Each spray boom of a drone hangs on two of these. In a front view, the upper end bottoms in a body socket at 92 mm from the centreline and 330 mm above ground, with a 14.2 mm bore 26 mm deep; the lower end meets a shoulder 17 mm short of the boom's axis, which lies at 471 mm and 128 mm, and slides over a spigot that will be moulded to suit, and an M3 bolt crosses each joint 14 mm from the end, parallel to the boom. Someone leaning on the boom's middle with 50 N loads each strut with half of that; 6,000 a year work in spray mist.

The two ends are 429.5 mm apart along a slope of 28 degrees. Less the 17 mm at the boom, that makes a straight tube 412.5 mm long.

The worst bending is at the socket's mouth. There 25 N acts 356 mm away, which gives 8.9 N m. A 14 mm tube with a 0.8 mm wall has a section modulus of 104 mm³, so the stress is 86 MPa. In 7075 that leaves a good margin for rougher handling, and the thin wall keeps the strut light.

I saw it from tube, drill a 3.4 mm hole for each bolt in a jig, and anodise it. Both holes run parallel to the boom, so they pierce the tube's sides, where a vertical load on the boom stresses it least. The glue carries the joints, and the bolts secure them. Both ends are drilled alike, so the strut can't be fitted the wrong way round.

The model, in build123d:

```python
"""Strut. z runs down the tube from its upper end at z = 0, and y runs along the boom."""

import math
from build123d import *

CLEAR = {3: 3.4, 4: 4.5, 5: 5.5}
GEAR_X = 92
GEAR_Z = 330
BOOM_X = 471
BOOM_Z = 128
STRUT_D = 14
STRUT_T = 0.8
STRUT_START = 17
STRUT_L = math.hypot(GEAR_Z - BOOM_Z, BOOM_X - GEAR_X) - STRUT_START
TUBE_SCREW_AT = 14
ADD = Mode.ADD
CUT = Mode.SUBTRACT
STANDING = (Align.CENTER, Align.CENTER, Align.MIN)


def disc(d, z0, z1, at=((0, 0),), mode=ADD):
    with Locations(*[(x, y, z0) for x, y in at]):
        Cylinder(d / 2, z1 - z0, align=STANDING, mode=mode)


def rod(d, at, along, length, mode=ADD):
    with Locations(Plane(at, z_dir=along)):
        Cylinder(d / 2, length, align=STANDING, mode=mode)


def tube(d, wall, z0, z1):
    disc(d, z0, z1)
    disc(d - 2 * wall, z0, z1, mode=CUT)


with BuildPart() as strut:
    tube(STRUT_D, STRUT_T, 0, STRUT_L)
    rod(CLEAR[3], (0, -STRUT_D, TUBE_SCREW_AT), (0, 1, 0), 2 * STRUT_D, CUT)
    rod(CLEAR[3], (0, -STRUT_D, STRUT_L - TUBE_SCREW_AT), (0, 1, 0), 2 * STRUT_D, CUT)

result = strut.part
```
